- Spring that holds a toy quadcopter's folding arm open or folded, and lets it go in a crash.
- Datum: the arm's pivot axis, x = y = 0.
- The arm's eye has a radius of 5.0 mm and two V notches 130 degrees apart. Their flanks lie at 52 degrees to the rim, would meet 3.5 mm from the axis, and join in a radius of 0.9 mm. The notch in use faces -y.
- The housing offers two pins, 2.6 mm across and 2.9 mm long, parallel to the pivot, at (-15, -4.4) and (-20.5, -4.4).
- A wall stands at y = -6.9. The height available is 4.05 mm.
- About 2 N on the arm in a notch and 6 N on the rim, for a release torque near 0.05 N m.
- Half the hinges are mirror images.
- Outdoor toy; 800,000 a year.

The leaf has to bend 0.8 mm every time the arm moves and still press in the notch years later. Moulded acetal suits that: it is springy, slides well on the arm and needs no second operation.

The nose radius of 1.1 mm is larger than the notch's 0.9 mm, so it seats on both flanks without rattle, 0.8 mm below the rim. Unbent, it stands 0.5 mm too far in, which gives the 2 N preload.

The spring tapers from 2.0 mm at the root to 0.9 mm near the nose, so the stress stays fairly even. On the rim the worst place along the taper is about 8.5 mm from the nose: 6 N x 8.5 mm on a section 3.9 mm high and 1.6 mm thick is 31 MPa, about half of acetal's yield. The root is worse placed: the face toward the arm, which is the stretched one, meets the round end in an inside corner. Bending alone gives 6 N x 12.7 mm on 3.9 x 2.0 mm there, or 29 MPa, and a sharp corner would roughly double that, close to yield, so the leaf could crack after repeated folding. The corner therefore has a radius of 1 mm. It runs out 11.8 mm from the nose, where the leaf is 1.9 mm thick and bending gives 30 MPa, and the peak is about 1.2 x 30 = 36 MPa, a little over half of yield. The back of the nose is cut away at 12 degrees to clear the wall when bent.

The holes are 2.5 mm, a 0.1 mm press on the pins. The piece is flat and the same from both faces, so turned over it fits the mirrored hinges.

The model, in build123d:

```python
"""Detent leaf. A tapered spring, drawn unbent: the arm's notch lifts its nose by the preload, to 2 N, and the rim to 6 N. The arm leaves a notch at about 0.05 N m."""

from build123d import *

LEAF_ROOT_T = 2.0
LEAF_TIP_T = 0.9
LEAF_FACE = -4.7
LEAF_H = 3.9
LEAF_NOSE_R = 1.1
LEAF_PINS = [(-15.0, -4.4), (-20.5, -4.4)]
LEAF_PIN_D = 2.6
LEAF_ROOT_W = 4.6
LEAF_ROOT_R = 1.0  # inside corner between the stretched face and the round root
LEAF_PRESS = 0.1
LEAF_RELIEF = 12  # degrees off the back of the nose, so that the bent leaf clears the wall at y = -6.9
NOTCH_DEPTH = 0.8
LEAF_PRELOAD = 0.5
EYE_R = 5.0

nose_y = -(EYE_R - NOTCH_DEPTH + LEAF_NOSE_R - LEAF_PRELOAD)
(first, y), (last, _) = LEAF_PINS
with BuildPart() as leaf:
    with BuildSketch():
        with Locations((0, nose_y)):
            Circle(LEAF_NOSE_R)
        with Locations(((first + last) / 2, y)):
            SlotCenterToCenter(first - last, LEAF_ROOT_W)
        Polygon((first, LEAF_FACE), (first, LEAF_FACE - LEAF_ROOT_T), (first + LEAF_ROOT_W / 2, LEAF_FACE - LEAF_ROOT_T), (-LEAF_NOSE_R, LEAF_FACE - LEAF_TIP_T),
                (0, LEAF_FACE - LEAF_TIP_T), (0, LEAF_FACE), align=None)
        with Locations(Location((-LEAF_NOSE_R, LEAF_FACE - LEAF_TIP_T), LEAF_RELIEF)):
            Rectangle(4, 2, align=(Align.MIN, Align.MAX), mode=Mode.SUBTRACT)
        with Locations(*LEAF_PINS):
            Circle((LEAF_PIN_D - LEAF_PRESS) / 2, mode=Mode.SUBTRACT)
    extrude(amount=LEAF_H / 2, both=True)
    # a sharp corner here would roughly double the bending stress
    fillet(leaf.edges().filter_by(Axis.Z).sort_by_distance((first + LEAF_ROOT_W / 2, LEAF_FACE, 0))[0], LEAF_ROOT_R)

result = leaf.part
```
